- The floor and swivel of an electronics module that turns on top of a motor.
- Datum: its underside and the swivel axis; x runs toward the data port.
- Below: a Ø15.05 bore 8.5 deep, then a Ø14 sealing bore from 8.8 to 12.5. Fittings: O-ring 11.5 x 1.5, a spring band 3 wide centred at 6.2, and a Ø2 retaining dog at 2.5.
- A Ø4 lead passes down the axis in a Ø8.5 soft sleeve.
- Above: a lid with 2.5 mm walls, x -14.5 to 46, 29 wide, its inner rear corners cut off by 9 mm for the screws, and a lug to x 51.3, whose underside is 2.1 above the lid's rim. M2.5 screws from below at (48.5, ±10.4) and (-11.2, ±11.2). A rubber frame 0.9 x 1.5 seals under its walls.
- Circuit board with M2.5 screws at (21, -7.8) and (3, 7.8); a plug and lead hang 6.6 below it.
- Coolant splash, about 100 °C; 20,000 a year.

The floor, neck and board posts all stand along one direction, so they come from one die in A380. Only the neck, screw holes and threads are cut.

The neck is 13 long and stepped. Its upper 8.5 mm is Ø14.98 and runs in the bore; below that it is Ø13.9, to enter the sealing bore. Three grooves take the dog, the band and the O-ring. The O-ring's floor is Ø11.7, which squeezes the cord by 23% in Ø14. A tapered bore of about Ø8 leaves some 2 mm of wall under the grooves and squeezes the lead's sleeve.

The plate is 3.8 thick at its rim, with a seal groove 1.2 deep. A tongue inside the groove rises 1.5 mm above the rim and locates the lid; within it the floor is 2.6 thick. Two posts and two rests carry the board at 14.6, which leaves the hanging plug room for its lead to bend. The screw heads are sunk, so the underside can slide.

The model, in FreeCAD:

```python
"""Module base."""

import math

import FreeCAD as App
import Part
from FreeCAD import Vector

DRAFT_IN = 3
DRILL_POINT = 140
LEAD_IN = 0.5
THREADS = {2.5: (0.45, 2.05), 3: (0.5, 2.5), 4: (0.7, 3.3), 5: (0.8, 4.2), 8: (1.25, 6.8)}  # pitch, tap drill
CLEARANCE = {2.5: 2.9, 3: 3.4, 4: 4.5, 5: 5.5}
GLAND_DEPTH = 1.15
GLAND_W = 2.1
NECK_D, NECK_STEP_L, NECK_END_D, NECK_L, NECK_BORE, NECK_SEAT_D = 14.98, 8.5, 13.9, 13, 8, 14
DOG_Z = -2.5
DOG_GROOVE_D = 12.4
BAND_Z = -6.2
BAND_W = 3
BAND_GROOVE_D = 13.5
NECK_GLAND_Z = -10.7
BOX_BACK = -14.5
BOX_FRONT = 46
BOX_HALF = 14.5
BOX_R = 2
BOX_WALL, BOX_CUT = 2.5, 9
BASE_T = 3.8
STEP_T = 5.9
LUG_END = 51.3
LUG_SCREW, BACK_SCREW = (48.5, 10.4), (-11.2, 11.2)
LUG_SEAT, BACK_SEAT = 2.6, 2.2
SEAL_GROOVE = (-0.2, 1.2)
SEAL_GROOVE_DEPTH = 1.2
TONGUE_W, TONGUE_H = 1.5, 1.5
BOARD_Z = 14.6
BOARD_HOLES = [(21, -7.8), (3, 7.8)]
POST_D = 5
BOARD_RESTS = [(40.3, -8.8), (40.3, 8.8)]


def lean(length, degrees):
    return length * math.tan(math.radians(degrees))


def mirrored(corners):
    """The corners given, then their mirror images in the x axis."""
    return [*corners, *[(x, -y, *rest) for x, y, *rest in corners[::-1]]]


def outline(corners, z):
    """A closed wire at height z through corners (x, y) or (x, y, radius)."""
    points = [Vector(c[0], c[1], z) for c in corners]
    bends = []
    for i, (x, y, *radius) in enumerate(corners):
        p = points[i]
        if radius and radius[0]:
            r = radius[0]
            u = (points[i - 1] - p).normalize()
            v = (points[(i + 1) % len(points)] - p).normalize()
            half = u.getAngle(v) / 2
            setback = r / math.tan(half)
            middle = p + (u + v).normalize() * (r / math.sin(half) - r)
            bends.append([p + u * setback, middle, p + v * setback])
        else:
            bends.append([p])
    edges = []
    for bend, following in zip(bends, bends[1:] + bends[:1]):
        if len(bend) == 3:
            edges.append(Part.Arc(*bend).toShape())
        edges.append(Part.LineSegment(bend[-1], following[0]).toShape())
    return Part.Wire(edges)


def oblong(x0, x1, y0, y1, radius, z):
    return outline([(x0, y0, radius), (x1, y0, radius), (x1, y1, radius), (x0, y1, radius)], z)


def spun(corners):
    """A body of revolution about z, from corners (radius, z)."""
    points = [Vector(r, 0, z) for r, z in corners]
    face = Part.Face(Part.makePolygon(points + points[:1]))
    return face.revolve(Vector(0, 0, 0), Vector(0, 0, 1), 360)


def point_length(d):
    return d / 2 / math.tan(math.radians(DRILL_POINT / 2))


def drill_depth(size, thread, run_out=3):
    return thread + run_out * THREADS[size][0]


def tapped_hole(size, thread, run_out=3):
    core, depth = THREADS[size][1], drill_depth(size, thread, run_out)
    return spun([(0, 0), (size / 2, 0), (size / 2, -thread), (core / 2, -thread), (core / 2, -depth), (0, -depth - point_length(core))])


LUG_SCREWS, BACK_SCREWS = mirrored([LUG_SCREW]), mirrored([BACK_SCREW])
POST_THREAD = 5.5


def box_section(inset, front, z):
    return oblong(BOX_BACK + inset, front - inset, inset - BOX_HALF, BOX_HALF - inset, BOX_R, z)


def room_section(grow, z):
    """The room inside the module. Its rear corners are cut off for the screws."""
    half, back, cut = BOX_HALF - BOX_WALL + grow, BOX_BACK + BOX_WALL - grow, BOX_CUT + grow * (2 - math.sqrt(2))
    return outline(mirrored([(BOX_FRONT - BOX_WALL + grow, half, 2.5 + grow), (back + cut, half, 3 + grow), (back, half - cut, 3 + grow)]), z)


NECK_GROOVES = [(DOG_GROOVE_D, DOG_Z, GLAND_W), (BAND_GROOVE_D, BAND_Z, BAND_W + 0.2), (NECK_SEAT_D - 2 * GLAND_DEPTH, NECK_GLAND_Z, GLAND_W)]


def make_module_base():
    plate = Part.makeLoft([box_section(lean(BASE_T, DRAFT_IN), LUG_END, 0), box_section(0, LUG_END, BASE_T)], True, True)
    step = Part.makeLoft([outline(mirrored([(LUG_END - inset, BOX_HALF - inset, BOX_R), (BOX_FRONT + 0.2 + inset, BOX_HALF - inset)]), z)
                          for z, inset in ((BASE_T, 0), (STEP_T, 0.1))], True, True)
    base = plate.fuse(step)

    # seal groove, and the tongue that locates the lid
    floor, top = BASE_T - SEAL_GROOVE_DEPTH, BASE_T + TONGUE_H
    inner, outer = SEAL_GROOVE
    up = Vector(0, 0, SEAL_GROOVE_DEPTH)
    groove = Part.Face(room_section(outer, floor)).extrude(up).cut(Part.Face(room_section(inner, floor)).extrude(up))
    tongue = Part.makeLoft([room_section(inner, floor), room_section(inner - lean(top - floor, DRAFT_IN), top)], True, True)
    room = Part.makeLoft([room_section(inner - TONGUE_W - lean(top - floor, 2 * DRAFT_IN), floor),
                          room_section(inner - TONGUE_W, top)], True, True)
    base = base.cut(groove).fuse(tongue).cut(room).removeSplitter()

    # posts for the board, and the hollow neck
    height = BOARD_Z - floor
    posts = [Part.makeCone(POST_D / 2 + lean(height, 2), POST_D / 2, height, Vector(x, y, floor)) for x, y in BOARD_HOLES]
    posts += [Part.makeCone(3.4 / 2, 3.4 / 2 - lean(height, 2), height, Vector(x, y, floor)) for x, y in BOARD_RESTS]
    # the stepped neck and its grooves
    neck, end = NECK_D / 2, NECK_END_D / 2
    stem = spun([(0, 0), (neck, 0), (neck, -NECK_STEP_L), (end, -NECK_STEP_L), (end, LEAD_IN - NECK_L), (end - LEAD_IN, -NECK_L), (0, -NECK_L)])
    for d, middle, width in NECK_GROOVES:
        low, high = middle - width / 2, middle + width / 2
        stem = stem.cut(spun([(d / 2, low), (d / 2 + 2, low), (d / 2 + 2, high), (d / 2, high)]))
    base = base.multiFuse(posts + [stem]).removeSplitter()
    base = base.cut(spun([(0, floor), (NECK_BORE / 2 + 1.2, floor), (NECK_BORE / 2 + 0.3, floor - 1), (NECK_BORE / 2 - 0.3, -NECK_L), (0, -NECK_L)]))

    # screw seats, open to the ends
    for x, y in LUG_SCREWS:
        base = base.cut(Part.makeLoft([oblong(x - half, LUG_END + 4, y - half, y + half, half - 0.1, z)
                                       for z, half in ((0, 2.75), (LUG_SEAT, 2.6))], True, True))
    for x, y in BACK_SCREWS:
        y0, y1 = sorted((y + math.copysign(12, y), y - math.copysign(2.8, y)))
        base = base.cut(Part.makeLoft([oblong(x - 12 + inset, x + 2.8 - inset, y0 + inset, y1 - inset, 2.8 - inset, z)
                                       for z, inset in ((0, 0), (BACK_SEAT, lean(BACK_SEAT, DRAFT_IN)))], True, True))

    for x, y in LUG_SCREWS + BACK_SCREWS:
        base = base.cut(Part.makeCylinder(CLEARANCE[2.5] / 2, STEP_T + 2, Vector(x, y, -1)))
    for x, y in BOARD_HOLES:
        base = base.cut(tapped_hole(2.5, POST_THREAD).translated(Vector(x, y, BOARD_Z)))
    return base.removeSplitter()


result = make_module_base()
Part.show(result)
```
